Where a prosthetic thumb bends, its 1.5 mm motor lead crosses the pivot on the outside of a bracket's cheek, and must be shielded there and anchored to the bracket. Take the pivot's axis at the cheek's outer face as datum. The cheek is round, with a radius of 7.5 mm, and ends 8.5 mm behind the pivot; an axle head 8.6 mm across stands 0.1 mm out of it. The lead comes from the thumb in front and swings through 60 degrees with it. Behind, it has to head for a second joint's upright axis, 15.5 mm back and 8.3 mm inboard of the face. That joint's top is level with the pivot. A gusset runs back toward it from the cheek, 2 mm below the pivot at the cheek and 5.5 mm below it 17 mm back, with a 3.5 mm radius at its root. Loads are knocks and the lead's own tug. A child's sleeve brushes over it, so it should stay under 4 mm high. Build 150 a year.

The lead should bend only where it crosses the axis, so the cover leaves it free there and holds it behind. Inside is a fan-shaped room that starts as a 1.8 mm channel at the tail and widens past the pivot toward the thumb, to let the lead swing.

The tail runs on past the cheek as a trough and turns 55 degrees inward, on a radius of 4.6 mm. That points the lead at the second joint, and the lead is bonded in it, so a tug ends there.

The lead's centre lies 0.9 mm above the cheek, and 0.85 mm of wall over its channel makes the cover 2.65 mm high. Its disc has a radius of 6.8 mm, inside the cheek's edge, with the outer rim rounded 0.5 mm for sleeves to slide over. A 9 mm recess clears the axle's head. If the disc were cut off square beside the trough, the step would stand the full 2.65 mm high and catch a sleeve, and so would square edges along the trough. So the trough runs straight out of the round disc at the same height, and the rim's 0.5 mm round runs on along both its outer edges. The trough's end is square, but lies 0.06 mm below the cheek's face.

The curved trough suits sintered PA12, which needs no mould, and the room is open toward the cheek, so the powder comes out. The cover is glued on, turned 12 degrees about the pivot so that its tail rises. The lead then leaves it 0.3 mm above the pivot and still rising, not 2 mm below, and clears the gusset and the second joint.

The part in CadQuery (millimetres):

```python
"""Lead cover. Shields the thumb's lead where it crosses the pivot, and anchors it on the bracket.

The pivot's axis is x, and the cheek's outer face lies at x = 8.25; y points to the thumb, and z up.
The cover is drawn level, and is fitted turned 12 degrees about x, with its tail raised.
"""

import math
import cadquery as cq

AXLE_HEAD_T = 0.8
BUSH_T = 0.5
BLOCK_W = 11
NYLON_GAP = 0.3  # between a sintered piece and what it must not touch
KNUCKLE_W = BLOCK_W + 2 * BUSH_T
FORK_PLAY = 0.05
CHEEK_T = 1.5
RECESS_D = 9
FORK_IN = KNUCKLE_W / 2 + FORK_PLAY
FORK_OUT = FORK_IN + CHEEK_T
JACKET_WAY = 1.8
COVER_R = 6.8
COVER_T = 0.85
COVER_TAIL = (-7, -2)
COVER_BEND = 4.6
COVER_TURN = 55
COVER_RIM = 0.5  # rounds the outer edges of disc and trough, for sleeves to slide over
COVER_FAN = ((0, 0, 2.7), (10, 5, 9.4))  # the room in which the lead bends: discs y, z, radius
BRACKET_T = 2.2
BRACKET_HALF = FORK_IN + BRACKET_T


def window(x0, x1, z0, z1, radius):
    return (
        cq.Sketch()
        .push([((x0 + x1) / 2, (z0 + z1) / 2)])
        .rect(x1 - x0, z1 - z0)
        .reset()
        .vertices()
        .fillet(radius)
        .reset()
    )


def chain(discs, x0, x1):
    """Discs (y, z, radius), each joined to the next by their tangents, from x0 to x1."""
    shape = cq.Workplane("YZ", origin=(x0, 0, 0))
    for (ax, ay, ar), (bx, by, br) in zip(discs, discs[1:]):
        heading, spread = math.atan2(by - ay, bx - ax), math.acos((ar - br) / math.hypot(bx - ax, by - ay))

        def rim(x, y, r, side):
            return (x + r * math.cos(heading + side * spread), y + r * math.sin(heading + side * spread))

        shape = (
            shape.moveTo(*rim(ax, ay, ar, -1))
            .lineTo(*rim(bx, by, br, -1))
            .threePointArc(rim(bx, by, br, 0), rim(bx, by, br, 1))
            .lineTo(*rim(ax, ay, ar, 1))
            .threePointArc(rim(ax, ay, -ar, 0), rim(ax, ay, ar, -1))
            .close()
            .extrude(x1 - x0)
        )
    return shape


JACKET_X = FORK_OUT + AXLE_HEAD_T + JACKET_WAY / 2 - 0.1
COVER_OUT = JACKET_X + JACKET_WAY / 2 + COVER_T  # its outer face
COVER_PIVOT = (JACKET_X - COVER_BEND, COVER_TAIL[1])  # the centre of its bend: x, z

way, wall = JACKET_WAY / 2, JACKET_WAY / 2 + COVER_T
profile = window(
    BRACKET_HALF + 0.2, COVER_OUT, COVER_TAIL[1] - wall, COVER_TAIL[1] + wall, COVER_RIM
).face(
    window(0, JACKET_X + way, COVER_TAIL[1] - way, COVER_TAIL[1] + way, way - 0.1), mode="s"
)
trough = (
    cq.Workplane("XZ", origin=(0, COVER_TAIL[0], 0))
    .placeSketch(profile)
    .revolve(COVER_TURN, COVER_PIVOT, (COVER_PIVOT[0], COVER_PIVOT[1] - 1))
)

# the disc, and the trough's root straight out of it, so that one round follows both
base = cq.Workplane("YZ", origin=(BRACKET_HALF, 0, 0))
root = base.center(*COVER_TAIL).slot2D(-2 * COVER_TAIL[0] + 2 * wall, 2 * wall).extrude(COVER_OUT - BRACKET_HALF)
cover = (
    base.circle(COVER_R)
    .extrude(COVER_OUT - BRACKET_HALF)
    .union(root)
    .edges("|X")
    .edges(cq.selectors.BoxSelector((0, -COVER_R - 0.1, -5), (20, -5, 5)))
    .fillet(0.1)
    .faces(">X")
    .edges()
    .fillet(COVER_RIM)
)
beyond = (
    cq.Workplane("XY")
    .box(20, 20 + COVER_TAIL[0], 40, centered=(False, False, True))
    .translate((0, -20, 0))
)
recess = cq.Workplane("YZ", origin=(BRACKET_HALF, 0, 0)).circle(RECESS_D / 2).extrude(NYLON_GAP + 0.1)
cover = (
    cover.cut(beyond)
    .cut(chain([(*COVER_TAIL, way), *COVER_FAN], 0, JACKET_X + way))
    .cut(recess)
    .union(trough)
)

result = cover
```
